The lamp of a laboratory microscope is dimmed by a potentiometer in the side of the stand. Its shaft needs a knob that is turned with two fingers.

- Shaft: 6 mm, knurled, its tip 18 mm from the stand's wall.
- Round the shaft, a threaded bush of 7 mm stands 5 mm out of the wall. Its nut is 10 mm across flats and 2 mm high. Both should be hidden.
- The knob turns through 270 degrees against an estimated 15 N mm and must not rub on the wall.
- It stays on without a screw.
- It is wiped with 70% ethanol.
- Quantity: 2,000 a year.

A 20 mm knob needs 15 / 10 = 1.5 N at its rim, which two fingers give easily. I mould it in ABS as a cup with a hub inside, so that walls of about 2 mm cool evenly. How the ABS stands the ethanol is to be tested.

The cup is 20 mm high and stands 1 mm off the wall. Its mouth is 16 mm wide inside and covers the nut, which measures 11.5 mm over its corners. The hub starts 7 mm inside the mouth, 3 mm beyond the end of the threaded bush.

The hub grips 10 mm of the shaft, with 0.5 mm left beyond the tip. Its bore is 5.95 mm, so the 6 mm knurl is pressed in and needs no screw. It is cored small and then drilled, because a moulded bore would keep its draft and grip at one end only.

Twelve flutes, 0.5 mm deep, give the grip. They lean 2 degrees with the tapered side, so the knob leaves a plain two-part mould.

The part in OpenSCAD (millimetres):

```openscad
// Dimmer knob. Z = 0 is its mouth, 1 mm off the stand's wall; Z points away from the wall.

$fn = 96;

// Revolves a closed outline of [diameter, height] about Z.
module turned(profile) {
    rotate_extrude()
        polygon([for (p = profile) [p[0] / 2, p[1]]]);
}

module flutes(count, d, width, z0, z1, lean = 2) {
    for (k = [0 : count - 1])
        rotate([0, 0, 360 * (k + 0.5) / count])
            translate([d / 2, 0, 0])
                rotate([0, -lean, 0])
                    translate([0, 0, z0])
                        cylinder(h = z1 - z0, d = width);
}

difference() {
    turned([
        [16, 0], [20, 0], [18.7, 18.5], [16.5, 20], [13, 20],
        [12.6, 19.5], [0, 19.5], [0, 17.5], [5.95, 17.5], [5.95, 7],
        [9.5, 7], [9.9, 17.5], [14.8, 17.5]
    ]);
    flutes(12, 21, 2, -1, 21);
}
```
